Please design the rear wall of a glazing trolley's chassis. Heights are from the floor, sideways sizes from the centreline.

Two steel side plates, with outer faces 38.5 mm each side, end against this wall between heights 125 and 300. A level guide tube for the front leg, 47 mm square, passes through it at height 88 and can push it down with 5.8 kN.

The foot brake hangs on its rear face, 92 mm to the right. Its housing is 40 mm wide and held by M6 screws at heights 97 and 200; a skidding brake drags at the floor with 350 N. The brake's release lever turns on a pin with an M10 end, 50.2 mm to the right at height 240.

The trolley works outdoors. We need 150 a year.

One flat piece can close the box, hold the guide tube and carry the brake, so it is laser-cut from 5 mm S355 and welded to the side plates.

The main strip is 77 mm wide, flush with the side plates' outer faces. Above the guide tube it carries the 5.8 kN on 77 × 5 mm, which is only 15 MPa. The tube's window is 47.4 mm square, enough to slip the tube in for welding, with 11 mm of plate left below it.

A wing reaches out to 112 mm on the right, the outer edge of the brake housing. It runs from height 83 to 214, 14 mm past each screw. A smaller step above it holds the release lever's pin in a 10.2 mm hole. The screw holes are 6.6 mm.

CAD program (FreeCAD, mm):

```python
"""Back plate, seen from behind: x to the right of the centreline, y up from the axle, which is 165 above the floor, z to the rear."""

import math
import FreeCAD as App
import Part
from FreeCAD import Vector

BEAM = (40, 40, 3)  # leg and cup arm
SLEEVE = (47, 47, 3)  # drawn tube without an inner seam, here the leg's guide tube
COLUMN = (65, 65, 2.5)
BEAM_HALF = BEAM[0] / 2
COLUMN_HALF = COLUMN[0] / 2
CLEAR = {5: 5.5, 6: 6.6, 8: 9, 10: 11}  # clearance holes, ISO 273
WHEEL_D = 330
AXLE_Z = WHEEL_D / 2
CHEEK_IN, CHEEK_T = COLUMN_HALF + 1, 5
CHEEK_OUT = CHEEK_IN + CHEEK_T
BACK_TOP = 135
CASTOR_H = 108
LEG_Z = CASTOR_H - BEAM_HALF
BRAKE_X = 92
HOUSING_W = 40
HOUSING_SCREWS = (97, 200)  # each close to a flange that guides the rod
JAW_ARM = 42
JAW_COCK = 5.8
JAW_Z = 240
JAW_X = BRAKE_X - JAW_ARM * math.cos(math.radians(JAW_COCK))


def outline(*corners, r):
    """A polygon face. A corner is (x, y), rounded by r, or (x, y, its own radius)."""
    points = [Vector(corner[0], corner[1], 0) for corner in corners]
    arcs = []
    for i, corner in enumerate(corners):
        radius = corner[2] if len(corner) > 2 else r
        point = points[i]
        back = (points[i - 1] - point).normalize()
        ahead = (points[(i + 1) % len(points)] - point).normalize()
        half = back.getAngle(ahead) / 2
        setback = radius / math.tan(half)
        middle = (back + ahead).normalize() * (radius / math.sin(half) - radius)
        arcs.append((point + back * setback, point + middle, point + ahead * setback))
    edges = []
    for i, arc in enumerate(arcs):
        edges.append(Part.LineSegment(arcs[i - 1][2], arc[0]).toShape())
        edges.append(Part.Arc(*arc).toShape())
    return Part.Face(Part.Wire(edges))


def holes(d, *centres):
    return [Part.makeCylinder(d / 2, CHEEK_T + 2, Vector(x, y, -1)) for x, y in centres]


def sleeve_hole():
    x, y = (SLEEVE[0] + 0.4) / 2, (SLEEVE[1] + 0.4) / 2
    face = outline((-x, -y), (x, -y), (x, y), (-x, y), r=2 * SLEEVE[2])
    return face.translated(Vector(0, LEG_Z - AXLE_Z, -1)).extrude(Vector(0, 0, CHEEK_T + 2))


low, wing = LEG_Z - AXLE_Z - 35, BRAKE_X + HOUSING_W / 2
wing_low, wing_top = HOUSING_SCREWS[0] - AXLE_Z - 14, HOUSING_SCREWS[1] - AXLE_Z + 14
plate = outline((-CHEEK_OUT, low, 10), (CHEEK_OUT, low, 10), (CHEEK_OUT, wing_low), (wing, wing_low), (wing, wing_top), (JAW_X + 14, wing_top),
                (JAW_X + 14, JAW_Z - AXLE_Z + 14), (CHEEK_OUT, JAW_Z - AXLE_Z + 22), (CHEEK_OUT, BACK_TOP), (-CHEEK_OUT, BACK_TOP), r=4)
plate = plate.extrude(Vector(0, 0, CHEEK_T))
plate = plate.cut([
    sleeve_hole(),
    *holes(CLEAR[6], *[(BRAKE_X, z - AXLE_Z) for z in HOUSING_SCREWS]),
    *holes(10.2, (JAW_X, JAW_Z - AXLE_Z)),
])

result = plate
Part.show(result)
```
